On top of a servo motor, a box covers the power connections and carries the receptacle. Datum: the receptacle's axis on the motor's flat top; y runs to the rear.
- Receptacle: flange 41.3 mm square, body 31 mm across, reaching 10 mm below its seat with its solder cups. Four M3 screws at ±15.9 mm go through flange and box into the motor.
- Inside: a lead bushing with a rim 21 x 12 mm at y = 11; an earth lug of 4 mm radius at x = -6, y = -17.5; a plug pair 20 x 12 x 5.2 mm at y = -6, with looped leads.
- Seals: a flat gasket 1.5 mm thick below, an O-ring 33 x 1.5 under the receptacle. Both squeezed by a fifth.
- Splashes and dust, over 100 °C.
- The receptacle's seat at most 25 mm above the motor.
- 2,000 a year.

Holes, recesses and bosses all point one way, so a simple die makes the whole box from A380 without machining. Draft is 1.5° on the walls and 3° in the seal recesses.

At 20.5 mm high, it leaves about 10 mm under the solder cups for the plug and its leads. It is 44 x 48 mm, with 3.5 mm walls, and sits 2 mm forward of the receptacle: centred, its front wall would foul the earth lug. Four corner bosses take the long screws, so one set holds both receptacle and box.

Each seal lies in a recess 1.2 mm deep. The screws thus clamp metal to metal, and 1.5 mm of rubber is squeezed by a fifth however hard they are tightened. A metal rim 1 mm wide surrounds the gasket.

The part in OpenSCAD (millimetres):

```openscad
// Terminal box.

$fn = 96;
eps = 0.01;

POWER_SHELL = [34.9, 41.3, 31.8, 31];  // MS3102 size 22: barrel, flange, hole pitch, rear body
// free, fitted, the metal rim round a gasket, play in the recess
RUBBER_T = 1.5;
RUBBER_SET = 1.2;
STOP_W = 1;
RUBBER_PLAY = 0.2;
POWER_RING = 33;
BOX_W = 44;
BOX_L = 48;
BOX_H = 20.5;
BOX_SHIFT = 2;
BOX_R = 4;
BOX_WALL = 3.5;
DIE_DRAFT = 1.5;
BOX_BOSS_D = 8.4;
CLEARANCE_HOLE = 3.4;  // M3

function corners(x, y) = [[x, y], [-x, y], [-x, -y], [x, -y]];

// What a diameter gains over a height with that draft.
function taper(height, angle) = 2 * height * tan(angle);

POWER_SCREW_SPOTS = corners(POWER_SHELL[2] / 2, POWER_SHELL[2] / 2);
BOX_BOSS_AT = POWER_SHELL[2] / 2 - BOX_BOSS_D / 2;

ROOM_H = BOX_H - BOX_WALL;
ROOM_R = 1.5;      // outer corners of the room
BOSS_R = 3;        // rounding of the screw bosses
ROOM_FILLET = 0.8;
BOX_FILLET = 1;
FILLET_STEPS = 16;

// The diameter of the recess for a receptacle's O-ring.
function ring_recess(bore) = bore + 2 * RUBBER_T + RUBBER_PLAY;

// A drafted wall with a fillet at its top, as [inset, height] points.
function wall(height, fillet) =
    let (centre = (height - fillet) * tan(DIE_DRAFT) + fillet / cos(DIE_DRAFT))
    [
        [0, 0],
        for (i = [0 : FILLET_STEPS])
            let (a = DIE_DRAFT + (90 - DIE_DRAFT) * i / FILLET_STEPS)
            [centre - fillet * cos(a), height - fillet + fillet * sin(a)]
    ];

// A drafted block with rounded corners and a filleted top; x and y are half sizes.
module drafted_block(x, y, r, height, fillet) {
    hull()
        for (p = corners(x - r, y - r))
            translate(p)
                rotate_extrude()
                    polygon(concat(
                        [[0, 0]],
                        [for (w = wall(height, fillet)) [r - w[0], w[1]]],
                        [[0, height]]
                    ));
}

// The rounded corner of a screw boss, which widens towards the ceiling.
module boss_corner() {
    points = wall(ROOM_H, ROOM_FILLET);
    top_r = BOSS_R + points[len(points) - 1][0];
    rotate_extrude()
        polygon(concat(
            [[0, -eps], [BOSS_R, -eps]],
            [for (w = points) [BOSS_R + w[0], w[1]]],
            [[top_r, ROOM_H + eps], [0, ROOM_H + eps]]
        ));
}

// Inside of the terminal box, round the four screw bosses.
module box_room() {
    translate([0, -BOX_SHIFT, 0])
        drafted_block(BOX_BOSS_AT, BOX_L / 2 - BOX_WALL, ROOM_R, ROOM_H, ROOM_FILLET);
    drafted_block(BOX_W / 2 - BOX_WALL, BOX_BOSS_AT, ROOM_R, ROOM_H, ROOM_FILLET);
    for (mx = [0, 1], my = [0, 1])
        mirror([mx, 0, 0])
            mirror([0, my, 0])
                difference() {
                    translate([BOX_BOSS_AT - 2, BOX_BOSS_AT - 2, 0])
                        cube([BOSS_R + 2, BOSS_R + 2, ROOM_H]);
                    translate([BOX_BOSS_AT + BOSS_R, BOX_BOSS_AT + BOSS_R, 0])
                        boss_corner();
                }
}

module gasket_recess() {
    r = BOX_R - STOP_W;
    translate([0, -BOX_SHIFT, -eps])
        hull()
            for (p = corners(BOX_W / 2 - BOX_R, BOX_L / 2 - BOX_R))
                translate(p)
                    cylinder(h = RUBBER_SET + eps, r1 = r, r2 = r - taper(RUBBER_SET, 3) / 2);
}

// The room inside the terminal box, the gasket's recess and the four screw holes, which the die's core leaves.
module box_core() {
    box_room();
    gasket_recess();
    for (p = POWER_SCREW_SPOTS)
        translate(p)
            cylinder(h = BOX_H + eps, d1 = CLEARANCE_HOLE + taper(BOX_H, DIE_DRAFT), d2 = CLEARANCE_HOLE);
}

// A round recess in the top face, narrowing downwards.
module top_recess(diameter, depth) {
    translate([0, 0, BOX_H - depth])
        cylinder(h = depth + eps, d1 = diameter - taper(depth, 3), d2 = diameter, $fn = 192);
}

difference() {
    translate([0, -BOX_SHIFT, 0])
        drafted_block(BOX_W / 2, BOX_L / 2, BOX_R, BOX_H, BOX_FILLET);
    box_core();
    top_recess(POWER_SHELL[3] + 1.2, BOX_WALL + eps);
    top_recess(ring_recess(POWER_RING), RUBBER_SET);
}
```
